Each floor roller of our pool cleaner hangs between two brackets, and I need you to draw the bracket. Heights are from the pool floor, distances from the roller's mid-length.

The roller ends in a 10 mm stub that reaches out to 126.3 mm; its flat end disc stands at 120. The stub's centre is at 31.5 high in normal running, and must be free to drop to 30 and rise to 41.5. The bracket sits in a tunnel with its roof at 74 and its end wall at about 127.9, leaning in to 127.5 at the roof; the corner between them is rounded to 1.25 mm. It is held by one 2.9 mm screw, 13 mm long, that comes down through the 2.5 mm roof above the roller's axis. The tunnel leaves 33 mm to each side of that axis. Nothing may hang lower than 12 mm, or it strikes the crest of a slope.

Worst load: the machine is set down full of water with one roller on a kerb, 80 N upward per bracket. 80,000 a year, always wet.

The stub turns and slides in the bracket with only water between them, so I choose acetal, injection moulded.

An upright slot, about 10.3 mm wide, gives the stub its travel from 30 to 41.5 mm. It has a raised wall all round and stands in a disc of 24 mm radius, 2.2 mm thick with a 6.5 mm deep rim. The disc's centre is at 36 mm, so its lowest point is exactly at 12.

A lug, 7 mm wide, runs up to the roof. The 80 N therefore goes up through the disc into the roof as pressure, 80 / (7 × 6.5 − 6.6) = 2 MPa in the lug round its screw, and the screw only carries the hanging roller. The tunnel's round corner begins at 127.5 − 1.25 = 126.25 mm and the lug's back is at 127, so the lug's top edge is chamfered by 1 mm to clear it.

With a single screw the bracket could twist and pinch the roller. Two pads on its back, 42 mm apart and 0.8 mm high, bear on the end wall and prevent that. The inner face at 120.5 leaves 0.5 mm at each end of the roller, 1 mm of end play in all.

That gap needs a bracket that hangs upright, so the lug's top is square to the bracket's back, without draft; the slide that forms the screw hole forms it too. If the top had the 0.5° draft of the lug's sides, the screw would pull it flat to the roof, and the disc's foot would swing 62 × tan 0.5° = 0.54 mm inward and rub on the roller.

The part in build123d (millimetres):

```python
"""Roller bracket. Its origin is the centre of the disc's back, 36 above the pool floor and 127 from the roller's mid-length. Its z points inward along the roller, its y up. It ends 12 above the floor, so that it clears the crest of a slope."""

import math
from build123d import *

SIDES = (-1, 1)
SMALL_PILOT = 2.3
ROLLER_D = 63
ROLLER_Z, ROLLER_DROP, ROLLER_LIFT = ROLLER_D / 2, 1.5, 10  # the rollers lie on the floor, and ride over dirt and folds in slots
STUB_D = 10
BRACKET_Z = 36
BRACKET_R = 24
BRACKET_DEPTH = 6.5
BRACKET_PAD_X, BRACKET_PAD_D, BRACKET_PAD, BRACKET_PAD_LEAD = 21, 4, 0.8, 30
ROOF_Z = 74


def outline(plane, *corners):
    face = Face(Wire.make_polygon([plane.from_local_coords(corner) for corner in corners]))
    return face if face.normal_at().dot(plane.z_dir) > 0 else Face(Wire.make_polygon([plane.from_local_coords(corner) for corner in corners[::-1]]))


def half_section(*corners):
    """r, z corners of a round piece."""
    return outline(Plane.XZ, *corners)


def pegs(d, z0, z1, places, draft=0.7):
    """Upright round posts or core pins: d across at z1, growing by their draft toward the root at z0."""
    root, way = d / 2 + abs(z1 - z0) * math.tan(math.radians(draft)), (0, 0, math.copysign(1, z1 - z0))
    return [Solid.make_cone(root, d / 2, abs(z1 - z0), Plane((x, y, z0), z_dir=way)) if draft else Solid.make_cylinder(d / 2, abs(z1 - z0), Plane((x, y, z0), z_dir=way)) for x, y in places]


def rod(d, start, end):
    way = Vector(end) - Vector(start)
    return Solid.make_cylinder(d / 2, way.length, Plane(start, z_dir=way))


r, top, play = BRACKET_R, ROOF_Z - BRACKET_Z, 0.2
low, high = ROLLER_Z - ROLLER_DROP + play - BRACKET_Z, ROLLER_Z + ROLLER_LIFT - play - BRACKET_Z
with BuildPart() as bracket:
    revolve(half_section((0, 0), (r, 0), (r - 0.1, BRACKET_DEPTH), (r - 2, BRACKET_DEPTH), (r - 2.1, 2.2), (0, 2.2)), Axis.Z)
    with BuildSketch():  # lug for the screw, and the wall of the slot in which the roller floats
        with Locations((0, r - 1.5)):
            Rectangle(7, top - r + 1.6, align=(Align.CENTER, Align.MIN))
        with Locations((0, (low + high) / 2)):
            SlotCenterToCenter(high - low, STUB_D + 5, rotation=90)
    extrude(amount=BRACKET_DEPTH, taper=0.5)
    with Locations((0, top + 1, 0)):  # trims the lug's top square to the back, so that the screw can't tilt the disc into the roller
        Box(8, 2, 3 * BRACKET_DEPTH, mode=Mode.SUBTRACT)
    chamfer(bracket.edges().group_by(Axis.Y)[-1].sort_by(Axis.Z)[0], 1)  # clears the round corner of the tunnel
    with BuildSketch():
        with Locations((0, (low + high) / 2)):
            SlotCenterToCenter(high - low, STUB_D + 2 * play - 0.12, rotation=90)
    extrude(amount=BRACKET_DEPTH, taper=-0.55, mode=Mode.SUBTRACT)
    add(rod(SMALL_PILOT, (0, top + 1, BRACKET_DEPTH / 2), (0, top - 13, BRACKET_DEPTH / 2)), mode=Mode.SUBTRACT)
    pads = [(side * BRACKET_PAD_X, 0) for side in SIDES]  # they bear on the tunnel's wall, so that the bracket can't turn on its screw and pinch the roller
    add(pegs(BRACKET_PAD_D, 0, -BRACKET_PAD, pads, BRACKET_PAD_LEAD))

result = bracket.part
```
